Needed 6,000 a year, this jaw carries one finger of an air gripper and slides 4 mm outward in a greased slot. With the jaw closed, and the gripper's axis and the slot floor as datum, the body offers a T-slot 16.5 mm wide and 7.08 high under an 8.08 mm neck slot, roofed only beyond 14 mm from the axis and ending at a 31 mm radius; a cover lies 11 mm up, notched 9 mm wide from 9.6 mm outward; and a cam, dropped in after the jaws, with a 40° slope, 13.5 mm out at floor level, pushes the jaw open and pulls it shut through a T-slot with a 4.5 mm mouth, 3 mm lips and a space 8.4 × 3 mm behind them. The finger sits 15 mm up on two M4 screws, 14.5 and 26.5 mm out, with a 3 mm key between them, and is loaded with up to 234 N a further 30 mm up.

Sliding under load on a cam asks for a hard skin, and a bending finger asks for a tough core, so the jaw is 16MnCr5, milled from flat bar and case-hardened. Its guide faces are then ground.

The foot is 16 × 7 mm and the neck 8 mm. The foot's top is ramped away at 20° inside 14 mm, so it bears only under the full roof. The inner nose is 10.6 mm high and passes 0.4 mm under the cover.

On its slope stands a hook 8 mm wide on a 4 mm web, with 0.15 mm of play at the cam's lips, which milling holds without grinding. The nose's end is chamfered and its top falls away, so the cam can drop in behind the hook at assembly.

The upright section through a screw hole is the weakest: 234 N × 40 mm / 200 mm³ = 47 MPa. The outer end follows the body's radius.

CAD program (CadQuery, mm):

```python
"""Jaw. Origin on the sole, under the inner end of the top, 10 mm out from the gripper's axis
with the jaw closed; it opens toward +Y."""

from math import cos, radians, sin, tan
import cadquery as cq

PITCH = {3: 0.5, 4: 0.7, 5: 0.8, 6: 1.0}  # ISO metric coarse
DRILL_POINT = 140
MOUTH = 0.2  # chamfer at the mouth of a hole
EDGE = 0.3  # broken edge
ENTRY = 0.5  # lead-in chamfer of the jaw's nose and the cam's cavity
RAMP_ANGLE = 20  # lead-in ramps of the jaw and the cam's tracks
HOOK_PLAY = 0.15  # between lip and hook, both milled to size and left as hardened
BODY_D = 62
CAVITY_L = 28
JAW_H = 15
JAW_W = 8
JAW_L = 21
JAW_GAP = 20
FOOT_W, FOOT_H = 16, 7
FINGER_M, FINGER_FIRST, FINGER_PITCH = 4, 4.5, 12
FINGER_THREAD, FINGER_DRILLED = 8, 9.5
FINGER_HOLES = [(0, FINGER_FIRST), (0, FINGER_FIRST + FINGER_PITCH)]
KEY_Y, KEY_W, KEY_DEPTH = 9, 3, 2  # H9 cross slot that locates a finger
NOSE_L, NOSE_H = 9, 10.6  # the part that runs under the end plate
NOSE_RAMP_Y = -4.5  # from here the nose falls away, so that the cam's lips drop in behind the hook
FOOT_RAMP_Y = (CAVITY_L - JAW_GAP) / 2  # the foot bears only beyond the cavity, on the slot's full roof
WEDGE_ANGLE, WEDGE_Y = 40, 13.5  # from the axis; half width at the jaws' soles
LIP_T = 3
HOOK_DEPTH, WEB_W = 5.7, 4


def point_length(d):
    """Height of a drill's point."""
    return d / 2 / tan(radians(DRILL_POINT / 2))


def tapped_hole(m, thread, drilled):
    """The room of a blind tapped hole that runs down from the origin."""
    core = m - PITCH[m]
    profile = [(0, 0), (m / 2 + MOUTH, 0), (m / 2, -MOUTH), (m / 2, -thread), (core / 2, -thread),
               (core / 2, -drilled), (0, -drilled - point_length(core))]
    return cq.Workplane("XZ").polyline(profile).close().revolve(360, (0, 0), (0, 1))


reach = 2 * JAW_L


def ramp(x, y, z):
    """The room over a ramp that falls toward -Y from (y, z), FOOT_W wide from x on."""
    return (
        cq.Workplane("YZ", origin=(x, y, z))
        .polyline([(0, 0), (-reach, 0), (-reach, -reach * tan(radians(RAMP_ANGLE)))])
        .close()
        .extrude(FOOT_W)
    )


finger_hole = tapped_hole(FINGER_M, FINGER_THREAD, FINGER_DRILLED)

# T section, its outer end rounded to the body
inner_end = cq.Workplane("XY", origin=(0, -NOSE_L, 0))
jaw = (
    inner_end.box(FOOT_W, NOSE_L + JAW_L, FOOT_H, centered=(True, False, False))
    .union(inner_end.box(JAW_W, NOSE_L + JAW_L, JAW_H, centered=(True, False, False)))
    .intersect(cq.Workplane("XY", origin=(0, JAW_L - BODY_D / 2, 0)).circle(BODY_D / 2).extrude(JAW_H))
    .cut(
        cq.Workplane("XY", origin=(0, -NOSE_L, NOSE_H))
        .box(FOOT_W, NOSE_L, JAW_H, centered=(True, False, False))
    )
    .faces(">Z").edges().chamfer(EDGE)
)

# Ramps that lead the nose under the cam and the foot under the slot's roof
jaw = (
    jaw.cut(ramp(-FOOT_W / 2, NOSE_RAMP_Y, NOSE_H))
    .cut(ramp(JAW_W / 2, FOOT_RAMP_Y, FOOT_H))
    .cut(ramp(-JAW_W / 2 - FOOT_W, FOOT_RAMP_Y, FOOT_H))
)

# Seat for the user's finger
jaw = jaw.cut(
    cq.Workplane("XY", origin=(0, KEY_Y, JAW_H - KEY_DEPTH))
    .box(FOOT_W, KEY_W, KEY_DEPTH, centered=(True, False, False))
)
for x, y in FINGER_HOLES:
    jaw = jaw.cut(finger_hole.translate((x, y, JAW_H)))

# Slope, with a T-shaped hook left standing on it
a = radians(WEDGE_ANGLE)
slope = cq.Plane(
    origin=(0, WEDGE_Y - JAW_GAP / 2 + HOOK_PLAY / 2 * cos(a), HOOK_PLAY / 2 * sin(a)),
    xDir=(1, 0, 0),
    normal=(0, sin(a), -cos(a)),
)
jaw = jaw.cut(
    cq.Workplane(slope)
    .polyline([
        (-reach / 2, 0),
        (-WEB_W / 2, 0),
        (-WEB_W / 2, LIP_T + HOOK_PLAY),
        (-JAW_W / 2, LIP_T + HOOK_PLAY),
        (-JAW_W / 2, HOOK_DEPTH),
        (JAW_W / 2, HOOK_DEPTH),
        (JAW_W / 2, LIP_T + HOOK_PLAY),
        (WEB_W / 2, LIP_T + HOOK_PLAY),
        (WEB_W / 2, 0),
        (reach / 2, 0),
        (reach / 2, reach),
        (-reach / 2, reach),
    ])
    .close()
    .extrude(reach, both=True)
)

# Lead-in on both flanks of the hook, for the body's slot and the cam's track
jaw = jaw.faces("<Y").edges("|Z").chamfer(ENTRY)

result = jaw
```
